The drive end of a 45 N m servo motor: it carries the front bearing and bolts the motor to a gearbox. Heights run from the mounting face, positive into the motor.

- Gearbox: 100 mm H7 bore, four M12 threads on a 265 mm circle, 45° off the flats. An O-ring lies at the bore's mouth.
- Bearing 40x80x18 from 5 to 23 mm. Oil seal 40x62x7 from -7 to 0.
- Motor housing: an octagon 220 mm across, 190 mm bore, starting at 20 mm. The two are bolted metal to metal over a flange sealant, which keeps water out of the joint.
- Four M8x200 tie screws on a 108 mm radius, 28° off the flats, enter from the mounting side. Their threads start at 194 mm.
- Peak torque 135 N m. Radial load on the bearing up to 6 kN.
- Available width: 228 mm.
- Hot oil on one side, IP67.
- 4,500 a year.

Bearing, seal and both centring diameters must run true to each other, so this is a simple casting with all its fits machined. A356 is sand-cast as a 220 mm square flange, 20 mm thick, whose corners carry the M12 screws.

Toward the gearbox stands a 99.96 mm spigot, 7 mm high, and toward the housing a 189.85 mm register, 4 mm high. Between the bearing and seal seats a land with a 57 mm hole remains, 5 mm thick. It is the shoulder for both.

The spigot centres the pinion on the motor's shaft in the gearbox's gears. It has 0.04 to 0.075 mm of play in the H7 bore, which puts the pinion at most 0.04 mm off. At 99.85 mm, like the register's fit, it would have 0.15 to 0.185 mm, and the pinion could stand 0.09 mm off. At 80 °C the spigot outgrows the gearbox's iron bore by 11e-6 × 100 × 60 = 0.066 mm. It is then up to 0.026 mm tight, which stresses it by 31 MPa at most, round the seal's seat, and does no harm, but the motor should be taken off cold.

The tie screws' heads sink 9 mm into the mounting face. An 8 mm head then lies 1 mm below it, 11 mm of metal stays under the head, and 15 mm of screw reach the thread.

The bearing seat is 0.025 mm tight when cold. At 80 °C aluminium outgrows the steel ring by 11e-6 × 80 × 60 = 0.05 mm, so it becomes a slide fit. Creep of the ring should be checked in the endurance test.

The model, in build123d:

```python
"""Large front shield."""

import math
from functools import cache
from typing import NamedTuple
from build123d import *

SHOULDER_X, SHOULDER_Z = 320, 780
LOWER_ARM, ELBOW_RISE, FOREARM, FLANGE_X = 1075, 200, 1142.5, 200
POSE = {1: 0, 2: 22, 3: 7, 4: 32, 5: 92, 6: 0}
STOCK, DRAFT, LEAD = 3, 1.5, 1  # machining stock on castings, their draft in degrees, lead-in chamfer of seats
SLIP, PILOT = 0.04, 0.15  # play of the spigot that centres the shaft, and of the register that locates the housing
TIGHT = 0.025
CLEAR = {3: 3.4, 4: 4.5, 5: 5.5, 6: 6.6, 8: 9, 10: 11, 12: 13.5, 16: 17.5, 20: 22, 24: 26}
HEAD = {3: 5.5, 4: 7, 5: 8.5, 6: 10, 8: 13, 10: 16, 12: 18, 16: 24, 20: 30}  # ISO 4762
LUG_LONG = 20
LUG_BARREL = 6
EARTH_LEAD = 4


class Motor(NamedTuple):
    """A servo motor along z: flange face at 0, shaft toward -z."""
    size: str
    across: float  # over the flats of the octagon
    corner: float  # cut off each corner
    pcd: float
    bolt: int
    spigot: float
    flange: float
    stator: float
    rotor: float
    stack: tuple  # from, to
    winding: float  # overhang of the potted end turns, which keep 5 mm of air to all metal
    housing_end: float
    shield_end: float
    cover_end: float
    tie: tuple  # thread, radius, length
    front_bearing: tuple  # bore, outside, width
    rear_bearing: tuple
    seal: tuple
    nose_bore: tuple  # diameter, depth
    cross_pin: tuple  # diameter, length
    brake: tuple  # diameter, length
    plug_angle: float = 24


LARGE = Motor("Large", 220, 50, 265, 12, 100, 20, 190, 122, (50, 147), 21, 194, 262, 320, (8, 108, 200), (40, 80, 18), (30, 62, 16), (40, 62, 7), (24, 32), (6, 36), (140, 36), 18)
MEDIUM = Motor("Medium", 170, 40, 205, 10, 80, 18, 146, 90, (45, 141), 18, 175, 246, 304, (8, 84, 180), (25, 52, 15), (20, 47, 14), (25, 40, 7), (16, 24), (5, 24), (104, 30))
SMALL = Motor("Small", 130, 31, 156, 8, 80, 16, 114, 76, (38, 107), 13, 132, 175, 0, (6, 64, 140), (25, 52, 15), (20, 47, 14), (25, 40, 7), (16, 24), (5, 24), (92, 26))
SPIGOT = 7
WAVE_WASHER = 2  # as fitted behind the rear bearing
RESOLVER = (10, 37, 16)  # size 15: bore, outside, width
PLUG = (22, 26, 28)
CENTRE_GEAR, INPUT_GEAR_1 = 300, 60
STAGES = [(4, 53, 14, 0.3), (2.5, 71, 14, 0.3), (1.5, 87, 14, 0.3)]  # module, wheel, pinion, the pinion's shift
FLOOR = 28
TRAIN_ANGLES = {4: (34, -10, -25), 5: (169, 225, 139)}
DECK_TOP = 445
MOTOR_1_Z = DECK_TOP + 9
MOTOR_1_ANGLE = 145
MOTOR_2_Y = 250
TRUNNION, BALANCER_Y, CRANK = (-350, 650), -215, 190
MOTOR_3_Y = -52
CASE_FLOOR = -180
GEAR_FLOOR = -133
MOTOR_6_X = 69
TOP, BOTTOM = Plane.XY, Plane((0, 0, 0), (1, 0, 0), (0, 0, -1))
LEFT = Plane((0, 0, 0), (1, 0, 0), (0, 1, 0))
FRONT, REAR = Plane((0, 0, 0), (0, 1, 0), (1, 0, 0)), Plane((0, 0, 0), (0, 1, 0), (-1, 0, 0))


def on(side, level, u=0, v=0):
    """A place on a side of a piece, with its z pointing out of that side."""
    return Location(side) * Pos(u, v * round(sum(side.y_dir)), level * round(sum(side.z_dir)))


def spots(side, level, points):
    return [on(side, level, *point) for point in points]


def polar(radius, angle, about=(0, 0)):
    return about[0] + radius * math.cos(math.radians(angle)), about[1] + radius * math.sin(math.radians(angle))


def ring(place, pcd, count, start=None):
    """Places on a circle; the first lies half a step off the x axis unless start is given."""
    return [place * Pos(*polar(pcd / 2, (180 / count if start is None else start) + 360 * k / count)) for k in range(count)]


def grid(u, v, about=(0, 0)):
    return [(about[0] + su * u, about[1] + sv * v) for su, sv in ((1, 1), (-1, 1), (-1, -1), (1, -1))]


def oblong(long, wide, radius, about=(0, 0)):
    return [(u, v, radius) for u, v in grid(long / 2 - radius, wide / 2 - radius, about)]


def belt(corners, grow=0):
    """The taut line round circles (u, v, r), anticlockwise: for each its centre, radius, and the angles where the line meets and leaves it."""
    mid = [sum(c[k] for c in corners) / len(corners) for k in (0, 1)]
    corners = sorted(corners, key=lambda c: math.atan2(c[1] - mid[1], c[0] - mid[0]))
    leave = [math.degrees(math.atan2(b[1] - a[1], b[0] - a[0]) - math.acos((a[2] - b[2]) / math.dist(a[:2], b[:2])))
             for a, b in zip(corners, corners[1:] + corners[:1])]
    return [(c[:2], c[2] + grow, leave[k - 1], leave[k - 1] + (leave[k] - leave[k - 1]) % 360) for k, c in enumerate(corners)]


def seen_from(side, corners):
    return [(u, v * round(sum(side.y_dir)), r) for u, v, r in corners]


def outline(side, level, corners, grow=0):
    """The face inside the taut line round the corners."""
    if len(corners) == 1:
        return on(side, level, *corners[0][:2]) * Face(Wire.make_circle(corners[0][2] + grow))
    arcs, edges = belt(seen_from(side, corners), grow), []
    for (centre, r, a, b), (centre2, r2, a2, _) in zip(arcs, arcs[1:] + arcs[:1]):
        edges += [Edge.make_three_point_arc(*(polar(r, t, centre) for t in (a, (a + b) / 2, b))), Edge.make_line(polar(r, b, centre), polar(r2, a2, centre2))]
    return on(side, level) * Face(Wire(edges))


def slab(side, level, corners, high, edge=0, grow=0, draft=DRAFT):
    """An outline raised from a level toward its side, drafted, with its far edge rounded."""
    with BuildPart() as part:
        extrude(outline(side, level, corners, grow), high, dir=side.z_dir, taper=draft)
        if edge:
            fillet(part.faces().sort_by(Axis((0, 0, 0), side.z_dir))[-1].edges(), edge)
    return part.part.solid()


def spun(profile, place=Pos()):
    """A solid of revolution about z through (diameter, z) points."""
    with BuildPart() as part:
        with BuildSketch(Plane.XZ):
            with BuildLine():
                Polyline([(d / 2, z) for d, z in profile], close=True)
            make_face()
        revolve(axis=Axis.Z)
    return place * part.part.solid()


def remove(*solids):
    add(list(solids), mode=Mode.SUBTRACT)


class Round(NamedTuple):
    """A ring from inner to outer diameter, cleared from top down to bottom. fit: its "bore" or its "spigot" is finished and chamfered at z = 0; of a "mouth" only the chamfer is cut."""
    name: str
    place: Location
    outer: float
    inner: float
    top: float
    bottom: float
    fit: str = ""
    lead: float = LEAD

    def solids(self):
        outer, inner = [(self.outer, self.bottom), (self.outer, self.top)], [(self.inner, self.top), (self.inner, self.bottom)]
        if self.fit in ("bore", "mouth"):
            outer[self.fit == "bore":] = [(self.outer, -self.lead), (self.outer + 2 * (self.lead + self.top), self.top)]
        if self.fit == "spigot":
            inner[:1] = [(self.inner, self.top), (self.inner - 2 * self.lead - 0.2, 0.1), (self.inner, -self.lead)]
        return [spun(outer + inner, self.place)]


def facing(name, place, d, inner=0, over=STOCK + 1):
    return Round(name, place, d, inner, over, 0)


def seat(name, place, d, depth, cored=None, lead=LEAD, over=0.1):
    """A fitting bore; cored: the diameter that is open already, if not the usual stock under it."""
    return Round(name, place, d, d - 2 * STOCK - 4 if cored is None else cored, over, -depth, "bore", lead)


def bearing_seat(name, place, size, depth, cored):
    """To N7; over 100 it is milled, not bored, and takes twice the interference."""
    return seat(name, place, size[1] - TIGHT * (2 if size[1] > 100 else 1), depth, cored)


def spigot(name, place, d, high, outer):
    return Round(name, place, outer, d, STOCK + 1, -high, "spigot", LEAD / 2)


class Holes(NamedTuple):
    """Holes of diameter d, depth deep to the drill's shoulder, entered from over. thread: (diameter, pitch, depth); sink: a flat-bottomed (diameter, depth)."""
    name: str
    places: list
    d: float
    depth: float
    thread: tuple = None
    sink: tuple = None
    reamed: bool = False
    over: float = 0

    @property
    def cone(self):
        """Drills over 25 are flat."""
        return 0.3 * self.d * (self.d <= 25)

    def solids(self):
        steps = [s for s in (self.sink, self.thread and self.thread[::2], (self.d, self.depth)) if s]
        tops = [self.over + 0.2] + [-depth for _, depth in steps]
        wall = [point for (d, depth), top in zip(steps, tops) for point in ((d, top), (d, -depth))]
        hole = spun([(0, tops[0]), *wall, (0, -self.depth - self.cone)])
        return [place * hole for place in self.places]


def passing(name, places, d, depth, sunk=None, **more):
    """Clearance holes for screws of thread d, counterbored by sunk."""
    return Holes(name, places, CLEAR[d], depth + 1, sink=None if sunk is None else (HEAD[d] + 2 if d > 5 else HEAD[d] + 1.5, sunk), **more)


def train(axis):
    """Centres of the output wheel, the two intermediate shafts and the motor."""
    centres = [(0, ELBOW_RISE) if axis == 4 else (0, 0)]
    for (module, wheel, pinion, _), angle in zip(STAGES, TRAIN_ANGLES[axis]):
        centres.append(polar(module * (wheel + pinion) / 2, angle, centres[-1]))
    return centres


SHOULDER = (SHOULDER_X, SHOULDER_Z)
MOTOR_AT = {1: Rot(0, 0, MOTOR_1_ANGLE) * Pos((CENTRE_GEAR + INPUT_GEAR_1) / 2 + 1, 0, MOTOR_1_Z) * Rot(0, 0, 180),
            2: on(LEFT, MOTOR_2_Y, *SHOULDER) * Rot(0, 0, 180),
            3: on(LEFT, MOTOR_3_Y),
            4: on(FRONT, CASE_FLOOR + FLOOR, *train(4)[3]) * Rot(0, 0, -90),
            5: on(LEFT, GEAR_FLOOR + FLOOR, *train(5)[3]),
            6: on(REAR, MOTOR_6_X) * Rot(0, 0, 180)}
MOTOR = {1: LARGE, 2: LARGE, 3: LARGE, 4: MEDIUM, 5: SMALL, 6: SMALL}
REACH = math.dist(TRUNNION, SHOULDER)
EYE_AT = tuple((t - s) * CRANK / REACH for t, s in zip(TRUNNION, SHOULDER))


def plug_at(m, way):
    return polar(m.brake[0] / 2 - 1, way * m.plug_angle)


def bearing_span(m):
    """Where a motor's front and rear bearings begin, and the floor that its brake is screwed to."""
    rear = m.shield_end - 7 - WAVE_WASHER - m.rear_bearing[2]
    return 5, rear, rear - 1


TIE_ANGLE = 28


def ties(m, side, level):
    return spots(side, level, [polar(m.tie[1], TIE_ANGLE + 90 * k) for k in range(4)])


def tie_head(m):
    """Where the tie screws' heads bear, sunk into the flange."""
    return m.tie[0] + 1


def lead_holes(m):
    """For the winding's and the brake's lead, under the power plug."""
    return polar(min(m.brake[0] / 2 + 5, m.stator / 2 - 8), m.plug_angle), polar(m.brake[0] / 2 - 7, m.plug_angle + 6)


def motor_earth(m):
    """On the rear shield, its lug toward the power plug."""
    return on(TOP, m.shield_end, -28, round(plug_at(m, 1)[1]) + 6)


@cache
def front_shield_casting(m):
    with BuildPart() as part:
        add(slab(BOTTOM, m.flange + STOCK, oblong(m.across, m.across, 14), m.flange + 2 * STOCK))
        add([slab(TOP, m.flange, [(0, 0, m.stator / 2 + STOCK)], 4 + STOCK), slab(BOTTOM, 0, [(0, 0, m.spigot / 2 + STOCK)], SPIGOT + STOCK)])
        remove(spun([(0, -12), (m.seal[1] - 11, -12), (m.seal[1] - 10, 8), (m.front_bearing[1] - 7, 8), (m.front_bearing[1] - 6, 40), (0, 40)]))
    return part.part


def front_shield_work(m):
    outer, back, face = round(m.across * 1.42), on(TOP, m.flange + 4), on(BOTTOM, -SPIGOT)
    return [facing("register end", back, m.stator + 10, m.front_bearing[1] - 12), spigot("housing face", back, m.stator - PILOT, 4, outer),
            bearing_seat("bearing seat", back, m.front_bearing, m.flange + 4 - bearing_span(m)[0], m.seal[1] - 14),
            Round("shaft hole", on(TOP, bearing_span(m)[0]), m.seal[1] - 5, 0, 0.1, -16),
            facing("spigot end", face, m.spigot + 10, m.seal[1] - 8), spigot("flange face", face, m.spigot - SLIP, SPIGOT, outer), seat("seal seat", face, m.seal[1], m.seal[2], m.seal[1] - 8),
            passing("mounting screws", ring(on(BOTTOM, 0), m.pcd, 4), m.bolt, m.flange), passing("tie screws", ties(m, BOTTOM, 0), m.tie[0], m.flange, tie_head(m))]


BASE = Rot(0, 0, -90)
FRAME = BASE * Rot(0, 0, POSE[1])
ARM = FRAME * Pos(SHOULDER_X, 0, SHOULDER_Z) * Rot(0, POSE[2], 0)
HOUSING = ARM * Pos(0, 0, LOWER_ARM) * Rot(0, POSE[3], 0)
WRIST = HOUSING * Pos(FOREARM, 0, ELBOW_RISE) * Rot(POSE[4], 0, 0)
TILT = WRIST * Rot(0, POSE[5], 0)
TOOL = TILT * on(FRONT, FLANGE_X) * Rot(0, 0, POSE[6])
EYE = (FRAME.inverse() * ARM * Pos(EYE_AT[0], 0, EYE_AT[1])).position
BALANCER = FRAME * Pos(TRUNNION[0], BALANCER_Y, TRUNNION[1]) * Rot(0, -math.degrees(math.atan2(EYE.Z - TRUNNION[1], EYE.X - TRUNNION[0])), 0)
LINK = {"base": BASE, "frame": FRAME, "lower arm": ARM, "arm housing": HOUSING, "forearm": WRIST, "tilt housing": TILT, "flange": TOOL, "balancer": BALANCER}
CABLES = []
EARTH_COLOUR = "green rubber"


def via(link, *points, frame=None):
    """Corners that a link holds, in its coordinates or those of frame."""
    return [(link, ((frame or LINK[link]) * Pos(*p)).position) for p in points]


def rounded(corners):
    """Stations (link, point, direction) along straight runs, with the widest arcs that fit at the corners."""
    legs = [b - a for (_, a), (_, b) in zip(corners, corners[1:])]
    ways = [leg.normalized() for leg in legs]
    halves = [0, *(math.tan(math.radians(a.get_angle(b)) / 2) for a, b in zip(ways, ways[1:])), 0]
    room = [min(leg.length / max(a + b, 1e-6), 300) for leg, a, b in zip(legs, halves, halves[1:])]
    stations = [(*corners[0], ways[0])]
    for (link, corner), a, b, half, radius in zip(corners[1:], ways, ways[1:], halves[1:], map(min, room, room[1:])):
        middle = [(link, corner + (b - a).normalized() * radius * (math.hypot(1, half) - 1), (a + b).normalized())] if half > 0.3 else []
        stations += [(link, corner - a * radius * half, a), *middle, (link, corner + b * radius * half, b)]
    return [*stations, (*corners[-1], ways[-1])]


def lay(d, finish, stations):
    stations = [s for s, before in zip(stations, [None, *stations]) if not before or (s[1] - before[1]).length > 0.5]
    CABLES.append({"d": d, "finish": finish, "through": [[link, [round(v, 2) for v in p], [round(v, 4) for v in heading]] for link, p, heading in stations]})


def cable(d, finish, *corners):
    lay(d, finish, rounded([corner for group in corners for corner in group]))


MOTOR_LINK = {1: "frame", 2: "frame", 3: "arm housing", 4: "arm housing", 5: "forearm", 6: "tilt housing"}


def in_motor(axis, *points):
    return via(MOTOR_LINK[axis], *points, frame=LINK[MOTOR_LINK[axis]] * MOTOR_AT[axis])


def to_lug(link, place, straight):
    """From straight before an earth lug into its barrel."""
    return via(link, *[(x, 0, LUG_BARREL / 2) for x in (LUG_LONG + straight, LUG_LONG)], frame=place)


for axis, m in MOTOR.items():
    for hole, d, end, finish in zip(lead_holes(m), (5, 3), (m.stack[1] + m.winding, bearing_span(m)[2]), ("black rubber", "red rubber")):
        cable(d, finish, in_motor(axis, (*hole, m.shield_end), (*hole, end)))
    u, v = plug_at(m, -1)
    cable(3, "white rubber", in_motor(axis, (u - PLUG[0] / 2, v + 8, m.shield_end + 6), (*polar(RESOLVER[1] / 2, -m.plug_angle), m.shield_end + 6)))
    cable(EARTH_LEAD, EARTH_COLOUR, to_lug(MOTOR_LINK[axis], LINK[MOTOR_LINK[axis]] * MOTOR_AT[axis] * motor_earth(m), u - PLUG[0] / 2 - motor_earth(m).position.X - LUG_LONG))
m = LARGE
casting = front_shield_casting(m)
work = front_shield_work(m)

with BuildPart() as part:
    add(casting)
    for feature in work:
        remove(*feature.solids())

result = part.part
```
